The elbow brings a servo motor's power leads out of the top of its housing and turns them forward to a plug. Datum: centre of its foot on the housing, y rearward, z up, mm.

- Housing: flat top with M3 threads at x ±20.5, y = −9 and 14.5. Leads rise at y = −5.5; an earth screw stands at x = 6.5 to one side, y = 6.5. A gasket lies in a recess 36.4 × 32.4, centred at y = −1.5, with a 31 × 27 opening.
- Receptacle, facing forward: flange 41 square, M3 screws on a 31.8 square, barrel 31.8 across and 7 long, pin tails to 12 behind the flange, O-ring 33 × 1.5.
- Both joints must conduct to earth.
- At most 65 high; coolant spray, IP65.
- 3,000 a year.

A hollow box with openings on two sides at right angles is cast in A356 in a metal die. One core draws out through the foot and one through the front, both with draft. Foot and front face are then milled and stay unpainted, so both joints conduct.

The receptacle's axis is 32 mm up. Its flange then starts 4 mm above the 7.5 mm foot and ends level with the elbow's top at 52.5 mm.

The room inside matches the gasket's 31 × 27 opening and ends 4 mm under the top. The front is bored 32.5 for the barrel, with a recess 37 across and 1.15 deep that squeezes the O-ring by 23%.

The foot is 49 × 40, wider than the 42 mm body, to bring the M3 screws outside the room. Flutes in the body's sides give the screw heads and the key room.

The model, in CadQuery:

```python
"""Connector elbow."""

import math
import cadquery as cq

DRAFT = 1.5
ELBOW_W = 42
ELBOW_H = 52.5
ELBOW_FRONT = -20
ELBOW_BACK = 16.5
ELBOW_EDGE = 7
FOOT_W, FOOT_L, FOOT_H, FOOT_R = 49, 40, 7.5, 4
FOOT_SCREW_X, FOOT_SCREW_FRONT, FOOT_SCREW_BACK, FLUTE_R, FLUTE_TOP = 20.5, -9, 14.5, 3.3, 35
FOOT_SCREWS = [(x, y) for y in (FOOT_SCREW_FRONT, FOOT_SCREW_BACK) for x in (-FOOT_SCREW_X, FOOT_SCREW_X)]
ROOM_W, ROOM_L, ROOM_R, ROOM_Y, ELBOW_WALL, PORT_D, ELBOW_STOCK = 31, 27, 9, -1.5, 4, 28, 1
POWER_Z = 32
POWER_HOLES = 31.8
BARREL_L = 7
PORT_BORES = [(37, 1.15), (32.5, BARREL_L + 0.5)]  # diameter and depth: for the O-ring, and the cut-out of shell 22


def lean(height, angle=DRAFT):
    return height * math.tan(math.radians(angle))


def rounded(width, length, radius):
    return cq.Sketch().rect(width, length).vertices().fillet(radius)


POWER_AXIS = cq.Workplane("XZ", origin=(0, ELBOW_FRONT, POWER_Z))
POWER_TAP = 6.5


def elbow_body():
    """The elbow's outside as cast, with stock on its foot and its front."""
    front = ELBOW_FRONT - ELBOW_STOCK - lean(ELBOW_H, 1)
    body = cq.Workplane("XY")
    for back, edge in ((ELBOW_BACK, ELBOW_EDGE), (ELBOW_FRONT + ELBOW_WALL + 1, 3)):  # the box, and the squarer seat of the receptacle
        block = (
            cq.Workplane("XY", origin=(0, (front + back) / 2, -ELBOW_STOCK))
            .rect(ELBOW_W, back - front)
            .extrude(ELBOW_H + ELBOW_STOCK, taper=1)
            .faces(">Z")
            .edges("|Y")
            .fillet(edge)
        )
        body = block if not body.vals() or not isinstance(body.val(), cq.Shape) else body.union(block)
    for x, y in FOOT_SCREWS[2:]:
        flute = cq.Solid.makeCone(
            FLUTE_R + 0.4, FLUTE_R + 0.4 + lean(ELBOW_H, 1), ELBOW_H, cq.Vector(x, y, FOOT_H), cq.Vector(0, 0, 1)
        )
        body = body.cut(cq.Workplane(obj=flute))
    foot = (
        cq.Workplane("XY", origin=(0, (front + FOOT_L / 2) / 2, -ELBOW_STOCK))
        .placeSketch(rounded(FOOT_W, FOOT_L / 2 - front, FOOT_R))
        .extrude(FOOT_H + ELBOW_STOCK, taper=1)
    )
    slots = (
        cq.Workplane("XY", origin=(0, 0, FOOT_H))
        .pushPoints([(x + math.copysign(FLUTE_R, x), y) for x, y in FOOT_SCREWS[:2]])
        .slot2D(4 * FLUTE_R, 2 * FLUTE_R)
        .extrude(FLUTE_TOP - FOOT_H)
    )
    return body.union(foot).cut(slots)


def elbow_room():
    return (
        cq.Workplane("XY", origin=(0, ROOM_Y, -ELBOW_STOCK))
        .placeSketch(rounded(ROOM_W, ROOM_L, ROOM_R))
        .extrude(ELBOW_H - ELBOW_WALL + ELBOW_STOCK, taper=DRAFT)
        .faces(">Z")
        .edges()
        .fillet(2)
    )


def elbow_port():
    cone = cq.Solid.makeCone(
        PORT_D / 2 + 0.3, PORT_D / 2 - 0.5, 15, cq.Vector(0, ELBOW_FRONT - 2, POWER_Z), cq.Vector(0, 1, 0)
    )
    return cq.Workplane(obj=cone)


# the stock comes off the foot and the front
machined = cq.Workplane("XY", origin=(0, ELBOW_FRONT, 0)).box(60, 60, 60, centered=(True, False, False))
elbow = elbow_body().cut(elbow_room()).cut(elbow_port()).intersect(machined)

elbow = elbow.cut(cq.Workplane("XY").pushPoints(FOOT_SCREWS).circle(1.7).extrude(FOOT_H))
for diameter, deep in PORT_BORES:
    elbow = elbow.copyWorkplane(POWER_AXIS).circle(diameter / 2).cutBlind(-deep)
for radius, deep in ((1.5, POWER_TAP), (1.25, POWER_TAP + 1.5)):
    elbow = (
        elbow.copyWorkplane(POWER_AXIS)
        .rarray(POWER_HOLES, POWER_HOLES, 2, 2)
        .circle(radius)
        .cutBlind(-deep)
    )

result = elbow
```
